Each conveyor strand ends in an idler sprocket held between two side plates. Please design that plate; one shape should serve both sides.

Datum is the idler's axis in its normal place, y away from the drive, z up. The strand's rail is a tube 60 wide that ends at y = -62, between z = -73 and 27. The idler turns on a 20 mm pin. The pin must be able to move at least 12 mm outward to tension the chain and 5 mm inward to fit it. The chain pulls it inward with up to 3.1 kN; two screws in a bar across the plates' outer ends, at y = 73, hold it.

The plates also stop the pallet, whose underside runs at z = 50, with its edge at y = -77. A skew pallet can push 1.6 kN on one plate. Nothing may stand above z = 95, or it will not sink under the neighbouring rollers. Volume: 180 a year.

Pin support and pallet stop lie in one plane, so one flat piece can do both. It is laser-cut from 8 mm S235 and welded to the side of the rail, which it overlaps by 100 mm.

The pin runs in a slot 20.4 wide and 44 long. That gives 16 mm outward and 8 mm inward, enough to draw the chain tight and to slip it on.

The stop is a horn cut in one piece with the plate. Its upright face is at y = -77.4 and its top at z = 80, so it stands about 30 mm above the pallet's underside and stays under the limit. The back of the horn slopes down to a foot 65 mm long. A push of 1.6 kN, at most 45 mm above that foot, gives only about 13 MPa.

The outer end is square to the strand at y = 72.6, where the bar of the tensioning screws is welded on. The corners beyond the working edges are cut off.

The part in CadQuery (millimetres):

```python
"""Tail plate. Its horn stops the pallet, and the slot lets the idler be drawn back to tension the chain"""

import cadquery as cq

CHAIN_10B = (15.875, 10.16, 9.65, 14.7, 1.7, 9)  # ISO 606: pitch, roller, inner width, plate height, plate, tooth width
STRAND_CENTRES = 108.5 * CHAIN_10B[0]
RAIL_PLATE = 8
TAIL = (1560, 1795)
PALLET_STOP = (1645, 80)  # face and top; it centres a pallet of 800 on the bed, and sinks under the rollers with the rails
IDLER_PIN = 20

start, end, stop = (y - STRAND_CENTRES for y in (*TAIL, PALLET_STOP[0]))
horn = [(stop + 65, 35), (stop + 20, PALLET_STOP[1]), (stop, PALLET_STOP[1]), (stop, 35)]
plate = (
    cq.Workplane("YZ")
    .polyline([(start, -60), (end - 30, -60), (end, -25), (end, 25), (end - 10, 35), *horn, (start + 30, 35), (start, 15)])
    .close()
    .moveTo(4, 0)
    .slot2D(IDLER_PIN + 24, IDLER_PIN + 0.4)
    .extrude(RAIL_PLATE / 2, both=True)
)

result = plate
```
